This gear wheel takes the drive from a hardened 10-tooth pinion (module 0.3, profile shift +0.5) at 8.85 mm between centres, and hands 1.07 N·m at stall to a coaxial 12-tooth pinion of module 0.4 (shift +0.6), whose end is ground to Ø5.4 over its teeth for a length of 1.9 mm. It has to slip between a larger gear below and a ball bearing above, which leave 3.0 mm of height where they overlap it, and past a Ø6.8 shaft whose axis is 11.2 mm away and which meets the larger gear in a fillet of 0.5 mm radius. It turns at up to 169 rpm in grease inside a robot servo built 15,000 times a year.

The centres give 59 teeth, so the wheel has 49. With a shift of -0.5 it is 15.0 mm across, and passes the neighbouring shaft with about a quarter of a millimetre to spare.

At stall the teeth carry 1.069 / 0.00735 = 145 N. A face of 2.3 mm makes that 145 / (2.3 × 0.3) = 210 MPa before the form factor, so roughly 480 MPa at the root. That calls for case-hardened 16MnCr5. In the 3.0 mm gap, 2.3 leaves 0.7 to share between the two sides.

Module 0.3 can be hobbed, so the blank is turned, broached and hobbed, then hardened and ground flat.

The toothed hole is tight on the pinion's tips only, by 0.02 mm; its flanks carry the torque. The upper face has a Ø11.6 recess, 0.4 deep, which leaves a web of 1.9 mm, as long as the pinion's ground end.

The part in FreeCAD (millimetres):

```python
"""Third wheel."""

import FreeCAD as App
import Part
from FreeCAD import Vector
from math import acos, cos, pi, radians, sin, tan

PRESSURE_ANGLE = 20
BACKLASH = 0.02


class Gear:
    def __init__(self, module, teeth, shift, backlash, topping=0):  # topping: modules turned off the tips, to leave them a land
        self.module = module
        self.teeth = teeth
        self.shift = shift
        self.backlash = backlash
        self.topping = topping


THIRD_WHEEL = Gear(0.3, 49, -0.5, BACKLASH)
THIRD_PINION = Gear(0.4, 12, 0.6, BACKLASH, 0.1)


class Stub:
    def __init__(self, d, minor):  # over the tips, and inside the hole's teeth
        self.d = d
        self.minor = minor


THIRD_STUB = Stub(5.4, 4.5)
STUB_TIGHT = 0.02
STUB_FLANK_PLAY = 0.005
THIRD_WHEEL_T = 2.3
THIRD_RECESS_D = 11.6
THIRD_RECESS = 0.4


def tip_d(gear):
    return gear.module * (gear.teeth + 2 + 2 * (gear.shift - gear.topping))


def root_d(gear):
    return gear.module * (gear.teeth - 2.5 + 2 * gear.shift)


def tooth_points(gear, inside_d, outside_d, play=0):
    """For each tooth the points of its two involute flanks between two diameters, in order round the gear; a tooth stands on +x. play: mm added to each flank."""
    involute = lambda a: tan(a) - a
    pressure, pitch_r = radians(PRESSURE_ANGLE), gear.module * gear.teeth / 2
    base_r = pitch_r * cos(pressure)
    thickness = gear.module * (pi / 2 + 2 * gear.shift * tan(pressure)) - gear.backlash + 2 * play / cos(pressure)
    half = lambda r: thickness / (2 * pitch_r) + involute(pressure) - involute(acos(min(1, base_r / r)))
    flank = [(inside_d + (outside_d - inside_d) * k / 4) / 2 for k in range(5)]
    polar = lambda r, a: Vector(r * cos(a), r * sin(a), 0)
    return [([polar(r, a - half(r)) for r in flank], [polar(r, a + half(r)) for r in reversed(flank)]) for a in (2 * pi * k / gear.teeth for k in range(gear.teeth))]


def round_arc(start, end, d):
    """The short arc about the gear's centre between two points on diameter d."""
    middle = start + end
    middle.normalize()
    return Part.Arc(start, middle * (d / 2), end)


def toothed(gear, inside_d, outside_d, play=0):
    teeth = tooth_points(gear, inside_d, outside_d, play)
    arcs = []
    for (rising, falling), (following, _) in zip(teeth, teeth[1:] + teeth[:1]):
        arcs += [
            Part.Arc(*rising[:3]),
            Part.Arc(*rising[2:]),
            round_arc(rising[-1], falling[0], outside_d),
            Part.Arc(*falling[:3]),
            Part.Arc(*falling[2:]),
            round_arc(falling[-1], following[0], inside_d),
        ]
    return Part.Face(Part.Wire([arc.toShape() for arc in arcs]))


def gear_outline(gear):
    """It reaches just past the tips, which are the blank's."""
    return toothed(gear, root_d(gear), tip_d(gear) + 0.02)


def stub_hole(pinion, stub):
    return toothed(pinion, stub.minor, stub.d - STUB_TIGHT, STUB_FLANK_PLAY)


def turned(profile):
    """The section (r, z) of a turned piece, ready to revolve about z."""
    points = [Vector(r, 0, z) for r, z in profile]
    return Part.Face(Part.makePolygon(points + points[:1]))


def cut_gear(profile, gear, hole):
    """A round blank with teeth along it, and a broached hole."""
    height = Vector(0, 0, max(z for _, z in profile))
    blank = turned(profile).revolve(Vector(0, 0, 0), Vector(0, 0, 1), 360)
    blank.rotate(Vector(0, 0, 0), Vector(0, 0, 1), 180 / gear.teeth)  # the seam falls in a gap, not on a tooth
    return blank.common(gear_outline(gear).extrude(height)).cut(hole.extrude(height))


tip, recess, web = tip_d(THIRD_WHEEL) / 2, THIRD_RECESS_D / 2, THIRD_WHEEL_T - THIRD_RECESS
profile = [(0, 0), (tip, 0), (tip, THIRD_WHEEL_T), (recess + THIRD_RECESS, THIRD_WHEEL_T), (recess, web), (0, web)]

result = cut_gear(profile, THIRD_WHEEL, stub_hole(THIRD_PINION, THIRD_STUB))
Part.show(result)
```
